- Closes a 12 mm air cylinder at the rod end, guides the rod and stops the piston.
- Datum: the face the piston's 6 mm washer strikes, Z 0, outward positive.
- Housing: 12.5 mm seat up to Z 3.2, then a 30° cone to a 13 mm mouth.
- Static seal: O-ring 10.5 × 1 mm in that seat.
- Rod: 3.95 mm, sliding 5.66 mm. Its U-cup, 4 × 7 × 2 mm, is not to be folded on assembly.
- Outer end: a disc lies on it at Z 4.4, with a spigot 6.9 mm across and 0.4 mm long. A circlip holds the disc.
- While the circlip is sprung in, the stack must be able to give way inward by a few tenths of a millimetre.
- Load: 8 bar, and 110 N from the piston at each opening.
- 10,000 a year; greased, indoors.

Everything here is round and must be concentric: seat, rod hole, seal recess and O-ring groove. I turn them in one chucking from 6061-T6 bar and hard anodise the piece, so the rod runs on a hard surface.

The U-cup would have to be folded into a closed groove, so its recess is open: 7 mm across, from Z 1.8 to the outer face, with a lead-in. The disc's spigot leaves the seal 2.2 mm of room. Below it the 4 mm hole guides the rod, with 0.05 mm of play. A hard layer 0.05 mm thick grows by half its thickness on each side and would take all of that, so for such a layer I bore the hole to 4.05 mm: it must measure 4 mm after anodising.

The O-ring groove is 0.8 mm deep to the seat's wall, so the 1 mm cord is squeezed by 20%. At 1.4 mm wide it leaves the cord room to spread.

The body is 12.4 mm and the collar 12.9 mm. Their cone starts at Z 3.45, 0.25 mm above the housing's. That gap lets the gland sink while the circlip goes in; afterwards air and piston push it up against the ring.

CAD program (CadQuery, mm):

```python
"""Gland. Origin: the face that stops the piston. The rod seal drops into an open recess from above."""

from math import radians, tan
import cadquery as cq

LOOSE = 0.2  # small chamfers
EDGE = 0.3  # width of the lead-ins
LEAD_ANGLE = 30  # of the lead-ins and the cone, from the axis
LEAD_RUN = 1 / tan(radians(LEAD_ANGLE))
SEAT_D = 12.5
MOUTH_D = 13
PISTON_Z = 19.7
MOUTH_Z = 30.8
MOUTH_CONE = (MOUTH_D - SEAT_D) / 2 * LEAD_RUN
RING_Z = 33
PISTON_GROOVE_W = 1.8
ROD_SEAL_D = 7
ROD_SEAL_ROOM = 2.2
CORD_DEPTH = 0.8
CORD_GROOVE_W = 1.4
WASHER_T = 0.5
FLANGE_H = 1.4
CROWN_H = 4.2
CROWN_Z = PISTON_Z + FLANGE_H + PISTON_GROOVE_W
WASHER_Z = CROWN_Z + CROWN_H
GLAND_Z = WASHER_Z + WASHER_T
ROD_BORE = 4
RETAINER_T, RETAINER_SPIGOT = 1, 0.4
GLAND_H = RING_Z - RETAINER_T - GLAND_Z
GLAND_PLAY = 0.1
GLAND_SINK = 0.25  # its cone stands so far off the housing's, and gives way while the ring is sprung in
GLAND_CONE_Z, GLAND_GROOVE_Z = MOUTH_Z + GLAND_SINK - GLAND_Z, 1
ROD_SEAL_Z = GLAND_H - RETAINER_SPIGOT - ROD_SEAL_ROOM


def half_section(*points):
    """Half the section of a round piece, as (radius, z)."""
    return cq.Workplane("XZ").polyline(points).close()


r, collar = (SEAT_D - GLAND_PLAY) / 2, (MOUTH_D - GLAND_PLAY) / 2
hole, recess = ROD_BORE / 2, ROD_SEAL_D / 2
gland = half_section(
    (hole + LOOSE, 0), (r - EDGE, 0), (r, EDGE * LEAD_RUN), (r, GLAND_CONE_Z), (collar, GLAND_CONE_Z + MOUTH_CONE),
    (collar, GLAND_H - LOOSE), (collar - LOOSE, GLAND_H), (recess + EDGE, GLAND_H), (recess, GLAND_H - EDGE * LEAD_RUN),
    (recess, ROD_SEAL_Z), (hole, ROD_SEAL_Z), (hole, LOOSE),
).revolve(360, (0, 0, 0), (0, 1, 0))

# Groove for the O-ring
groove = (
    cq.Workplane("XZ")
    .moveTo(SEAT_D / 2 - CORD_DEPTH, GLAND_GROOVE_Z)
    .rect(CORD_DEPTH, CORD_GROOVE_W, centered=False)
    .revolve(360, (0, 0, 0), (0, 1, 0))
)

result = gland.cut(groove)
```
